A drive chain dips into four openings in a machine's floor sheet, just above the steel plate that the machine rolls on. Something has to close these openings from below against chips.

Datum: x from mid-width, y back from the openings' centre line, z up from the floor sheet's underside.

- Openings: 22 × 16.5 mm, centred at x ±38 and ±147. The chain's lowest point is at z +2.
- Two lead channels, 17 wide, centred at x ±15, run in from the front to y −1. They are to be closed as far as possible.
- Two sensors, 16 wide, fill these channels up to y −8 and hang down to z −2.
- M3 threads in the sheet: x 0 and ±115, y 4.
- The plate passes at z −5.
- No load but chips. 300 a year.

With 5 mm between floor and plate, the closure has to be flat and thin. I use one strip of 1 mm galvanised sheet, laser-cut with no bends. Three M3 button screws hold it, and their heads stay 2.3 mm above the plate.

It is 332 × 26 mm. That covers all four openings with at least 3.7 mm of overlap, and the chain runs 2 mm above it. One strip is also quicker to fit than four small lids.

The sensors hang lower than the strip, so its front edge has two notches, 17 mm wide. They end 0.2 mm behind the sensors, and the rest of each lead channel is closed. The zinc coat saves a paint step on a piece that nobody sees.

The part in OpenSCAD (millimetres):

```openscad
// Chain pan. Here the openings' centre line lies at y 163, and the floor sheet's underside at z 5.

$fn = 96;

SIDES = [1, -1];  // right, left
CORE_X = 170;
BODY_FRONT = 117;
BODY_BACK = 155;
BODY_FOOT = 8;
FLOOR_T = 3;
CHAIN_Y = 163;
SPROCKET_END = 177;

SENSORS = [for (s = SIDES) [s * 15, 142]];
PAN_SCREWS = [for (x = [-115, 0, 115]) [x, CHAIN_Y + 4]];

// The outline of a plate between two corners, with its corners rounded.
module patch(u0, v0, u1, v1, r) {
    translate([u0, v0])
        offset(r = r)
            offset(delta = -r)
                square([u1 - u0, v1 - v0]);
}

module pan() {
    translate([0, 0, BODY_FOOT - FLOOR_T - 1])
        linear_extrude(height = 1)
            difference() {
                patch(4 - CORE_X, BODY_BACK - 4, CORE_X - 4, SPROCKET_END, 3);
                for (p = SENSORS)
                    patch(p[0] - 8.5, BODY_FRONT, p[0] + 8.5, BODY_BACK + 0.2, 2);
                for (p = PAN_SCREWS)
                    translate(p)
                        circle(d = 3.4);
            }
}

pan();
```
